Each of the five fan units at the rear of a switch has a status light. The LED sits on a low board in front of the fans, and its light has to show at the rear wall.

Datum: outer face of the rear wall y = 0, running forward into the switch; board top z = 0; light hole at x = 0.
- Hole of 1.8 mm in the 1 mm wall, at z 8.1. The moving fan unit's 0.8 mm flange closes on the wall's outer face, with a 1.8 mm hole in line.
- LED at y 87; keep clear below z 1.3.
- The board covers y 77 to 113, is 1.6 mm thick and may be drilled. A socket stands 11 mm to one side.
- Between board and wall, the moving fan unit passes 2.7 mm beside the hole's axis, and a guide rail's top lies 1.7 mm below it.
- The board slides rearward into place, with this part already on it.
- 15,000 a year.

Wires to an LED in the wall would have to be tied down to stay out of the fan unit's path; a solid rod can lie still beside it. I mould it in clear polycarbonate, which pays at 15,000 a year and can be heat staked.

The rod is 1.5 mm thick. That leaves 1.95 mm to the moving fan unit and 0.95 mm to the rail below. Over the LED a 45° face turns the light into the rod, from a short leg that ends at z 1.3 and widens upward as draft.

All support has to come from the board, so the rod reaches out about 80 mm from its fixing. Two pegs, 7 mm apart on a 10 mm cross bar, keep it from swinging sideways once they are staked. They pass through 1.8 mm holes in the board and are staked to 2.6 mm heads.

The far end may still be slightly off. Its last millimetre therefore tapers to 0.7 mm and finds the 1.8 mm hole as the board slides home, if the end is no more than 0.55 mm off. The pegs alone don't ensure that: until they are staked, their play in the holes lets the end swing 3.5 mm either way. The staking fixture must therefore hold the rod's end in line, sideways and in height, to within 0.2 mm. The other 0.35 mm is needed for the rod's sag, about 0.2 mm, and for errors in the board and the wall.

The model, in CadQuery:

```python
"""Fan light pipe, drawn with its pegs staked. They are moulded straight, 1.5 mm thick, and reach 3.1 mm below the board's top."""

import cadquery as cq

D = 473
T = 1
PIPE_D = 1.5
PIPE_TIP = 0.7  # a taper leads each rod into its hole
LED_ROOM = 1.3
PEG_D = 1.5
PEG_HEAD_D = 2.6
PEG_HEAD_H = 0.5
FAN_Z = 22
FAN_LAMP = (-22.7, -7.3)
FAN_BOARD_Z = 5
FAN_BOARD_T = 1.6
FAN_BOARD_TOP = FAN_BOARD_Z + FAN_BOARD_T
FAN_LED_Y = 386
FAN_PEG_Y = 391
FAN_PEGS = (-3.5, 3.5)

height = FAN_Z + FAN_LAMP[1] - FAN_BOARD_TOP
reach = D - FAN_LED_Y
pegs = [(x, D - FAN_PEG_Y) for x in FAN_PEGS]
board_t = FAN_BOARD_T

r, bar_y = PIPE_D / 2, pegs[0][1]
rod = (
    cq.Workplane("XY", origin=(0, 0, height))
    .polyline([(0, 0), (PIPE_TIP / 2, 0), (r, T), (r, reach + PIPE_D), (0, reach + PIPE_D)])
    .close()
    .revolve(360, (0, 0, 0), (0, 1, 0))
)
foot = (
    cq.Workplane("XZ", origin=(0, reach, 0))
    .polyline([(0, LED_ROOM), (r - 0.05, LED_ROOM), (r + 0.15, height), (0, height)])
    .close()
    .revolve(360, (0, 0, 0), (0, 1, 0))
)
# the 45 degree face that turns the light along the rod
corner = (
    cq.Workplane("YZ")
    .polyline([(reach - 2, height + 2), (reach + 2, height - 2), (reach + 2, height + 2)])
    .close()
    .extrude(2, both=True)
)
pipe = rod.union(foot).cut(corner)

bar = cq.Workplane("XY", origin=(0, bar_y, height)).box(
    max(FAN_PEGS) - min(FAN_PEGS) + 3, 3, 1.8
)
pipe = pipe.union(bar)

for x, y in pegs:
    peg = (
        cq.Workplane("XZ", origin=(x, y, 0))
        .polyline(
            [
                (0, -board_t - PEG_HEAD_H),
                (PEG_HEAD_D / 2, -board_t - PEG_HEAD_H),
                (PEG_HEAD_D / 2, -board_t),
                (PEG_D / 2, -board_t),
                (PEG_D / 2, 0),
                (1.2, 0),
                (1.4, height),
                (0, height),
            ]
        )
        .close()
        .revolve(360, (0, 0, 0), (0, 1, 0))
    )
    pipe = pipe.union(peg)

result = pipe
```
